- Job: one of two upright walls of a welded box beam, which turns two loaded workstations about a vertical axis at its middle.
- Datum: distances along the beam from that axis, heights from the floor.
- Below: a sole plate, top face at 333 mm, reaching 720 mm each way. It is bolted to a turntable of 226 mm radius.
- Above: a top plate, underside at 760 mm.
- Ends: rectangular tubes across the beam, near faces at 1,085 mm, from 470 to 770 mm high. All joints are welded.
- Between sole and end tubes the box's underside is closed by a further plate that follows this part's edge.
- Load at each end: 9.6 kN downward, acting at 1,160 mm, and up to 3.5 kN m of twist, shared by the whole box.
- 60 a year.

Bending is greatest at the turntable's edge: 9.6 kN × (1.160 − 0.226) m = 9.0 kN m, half of it for each wall. A plate 10 mm thick and 427 mm high has 10 × 427² / 6 = 304,000 mm³, so it sees about 15 MPa even without help from sole and top. Stiffness and sound welds matter more than strength, and S235 suits both.

Toward the ends the moment falls away, so the lower edge rises from 333 mm at 700 to 490 mm at 1,085. That leaves the wall 270 mm high at the end tube and takes weight off where it would cost the most turning inertia. The edge starts 20 mm inside the sole's end and finishes 20 mm above the tube's lower face, which leaves a ledge for the weld at both places.

The outline is symmetrical, so one laser-cut plate, 2,170 mm long, serves both sides. It has no holes.

The model, in CadQuery:

```python
"""Beam side, drawn lying flat: x is the distance along the beam from the turning axis, y the height from the floor."""

import cadquery as cq

SKIM = 2  # milled off the mounting faces of the weldments after welding
TABLE_TOP = 310
BEAM_TOP = 770
BEAM_END = 1085
BEAM_PLATE = 10
SOLE = 25
SOLE_HALF = 720
SOLE_Z = TABLE_TOP - SKIM
CROSS = (150, 300)

BEAM_BOTTOM = SOLE_Z + SOLE
SLOPE = [(SOLE_HALF - 20, BEAM_BOTTOM), (BEAM_END, BEAM_TOP - CROSS[1] + 20)]  # x, y of the beam's rising underside


def make_beam_side():
    top = BEAM_TOP - BEAM_PLATE
    return (
        cq.Workplane("XY")
        .polyline([*SLOPE, (BEAM_END, top), (-BEAM_END, top), *((-y, z) for y, z in SLOPE[::-1])])
        .close()
        .extrude(BEAM_PLATE)
    )


result = make_beam_side()
```
